A child's fingertip has to reach a tiny switch buried in the core of a flying toy. Design the piece between them.

Heights are from the top of the switch's plunger, which is 1.8 mm across, moves 0.2 mm and needs 1.6 N. A guide hole in the core's cover, 2.1 mm in diameter, runs from 1.05 up to 4.5. Above it the cage's spokes pass at 6.3, and in flight the core rises 0.4 mm toward them. The finger comes through a window whose rim is at 7.4, so bring the top as high as is safe.

It must not fall out when the toy is upside down, and it goes in from above before the cover does. 300,000 a year.

Height is the main choice. The top stands at 5.5, which is 1.0 mm above the guide and 0.8 mm under the spokes, or 0.4 mm in flight. The finger still has to reach 1.9 mm below the window's rim.

The stem is 1.8 mm, so it slides in the 2.1 mm hole with 0.15 mm all round, and it narrows slightly upward as draft. A 3.2 mm flange, 0.9 mm thick, lies on the plunger. It is wider than the hole, so the cover traps it, with 0.15 mm of play above to keep the switch unloaded at rest.

At 1.6 N the strength hardly matters. ABS is cheap and stiff, and the cap is injection moulded, parted at the underside of the flange. The top edge is rounded to 0.3 mm for the fingertip.

The part in build123d (millimetres):

```python
"""Button cap. Heights here are from the centre of the toy; the top of the switch's plunger, the brief's zero, is at CAP_Z = 34.4."""

from build123d import *

WALL = 0.9
FLOOR_Z = 9.3
FLOOR_T = 1.0
CELL_H = 20
PAD_FITTED = 0.65
CELL_Z = FLOOR_Z + FLOOR_T + PAD_FITTED
BOARD_T = 0.8
BOARD_Z = CELL_Z + CELL_H + PAD_FITTED
BOARD_TOP = BOARD_Z + BOARD_T
BUTTON_D, BUTTON_TOP = 1.8, 39.9
SWITCH_H = 2.0
CAP_Z = BOARD_TOP + SWITCH_H
CAP_FLANGE_D = 3.2

r, flange = BUTTON_D / 2, CAP_FLANGE_D / 2
with BuildPart() as cap:
    # The flange lies on the switch, under the cover's sleeve
    with BuildSketch(Plane.XZ):
        Polygon((0, CAP_Z), (flange, CAP_Z), (flange - 0.02, CAP_Z + WALL), (r, CAP_Z + WALL), (r - 0.04, BUTTON_TOP), (0, BUTTON_TOP), align=None)
    revolve(axis=Axis.Z)
    fillet(cap.edges().sort_by(Axis.Z)[-1], 0.3)

result = cap.part
```
